A rotary switch is held at each setting by two spring-loaded rollers that drop between the teeth of a steel star wheel. Design the piece that carries one roller and guides it radially; each switch has two, so 200,000 a year.

Distances are from the shaft axis. The roller is a hardened pin, 1.5 mm in diameter and 8 mm long, parallel to the shaft. Its axis is at 7.8 mm when seated and moves out to 9.9 mm over a tooth. The wheel is 4 mm wide, with a hub 13.6 mm in diameter on both sides of it. Beside a seated roller its teeth reach 0.66 mm beyond the roller's axis; near their crests they push it at 33.5° to the radius.

The guide is of glass-filled nylon, 9 mm wide and 8.9 mm deep along the shaft. The spring, 6.7 mm in outside diameter, bears on a wall at 17.4 mm and must be 7.8 mm long when seated. It pushes with 13 N there and 21 N on a tooth. Life is 100,000 operations, greased. The roller must stay in place during assembly.

Sliding under side load decides the material. Near a tooth's crest the flank stands at about 33.5°, so 20 N of spring force gives 20 x tan 33.5° = 13 N against the guide. Acetal slides well on that, and moulding gives all the pockets at once.

The body is 8.6 mm square, with 0.2 mm of play on each side across the guide. Its inner end is a fork with a 4.8 mm gap astride the 4 mm wheel. The gap is cut 0.95 mm beyond the roller's axis, so the neighbouring teeth clear it by 0.3 mm.

The roller turns in 1.6 mm eyes that are open at the nose by only about 1.3 mm; the pin goes in endwise and cannot drop out there. Endwise only grease holds it until the slider is in the guide. Each cheek carries 1.6 mm of its length: (20 N / cos 33.5°) / (2 x 1.6 x 1.5 mm²) = 5 MPa.

The spring's cup starts 1.8 mm from the roller's axis, which gives the 7.8 mm spring length. It narrows to 6.7 mm at its floor and holds the end coil. On a tooth, 1.1 mm remains behind the slider.

The model, in CadQuery:

```python
"""Slider. Z runs outward from the roller's axis, which lies along Y. The roller turns, captive and greased, in a fork astride the wheel."""

import cadquery as cq

DRAFT = 0.5
FIT = 0.05
PLAY = 0.2
HOUSING_D = 38
HOUSING_WALL = 1.6
ROLLER_D = 1.5
ROLLER_X = 7.8
SLIDER_W, SLIDER_L, SLIDER_WEB, SLIDER_NOSE, SLIDER_FORK = 8.6, 6.4, 1.8, 0.5, 4.8
DETENT_SEAT = HOUSING_D / 2 - HOUSING_WALL
DETENT_SPRING = dict(wire=0.75, outer=6.7, active_coils=4, free_length=11.3, fitted_length=DETENT_SEAT - ROLLER_X - SLIDER_WEB)

eye = ROLLER_D / 2 + FIT
slider = (
    cq.Workplane("YX", origin=(0, 0, SLIDER_L))
    .placeSketch(cq.Sketch().rect(SLIDER_W, SLIDER_W).vertices().fillet(0.8))
    .extrude(SLIDER_L + SLIDER_NOSE, taper=DRAFT)
)
slider = slider.cut(cq.Workplane("XY").box(2 * SLIDER_W, SLIDER_FORK, ROLLER_D + 2 * PLAY))
slider = slider.cut(
    cq.Workplane("XZ", origin=(0, 0, -FIT)).circle(eye).extrude(SLIDER_W, both=True)
)
# this cup narrows to hold the spring's end coil
cup = (
    cq.Workplane("XY", origin=(0, 0, SLIDER_WEB))
    .circle(DETENT_SPRING["outer"] / 2)
    .extrude(SLIDER_L, taper=-1.5)
)
slider = slider.cut(cup)

result = slider
```
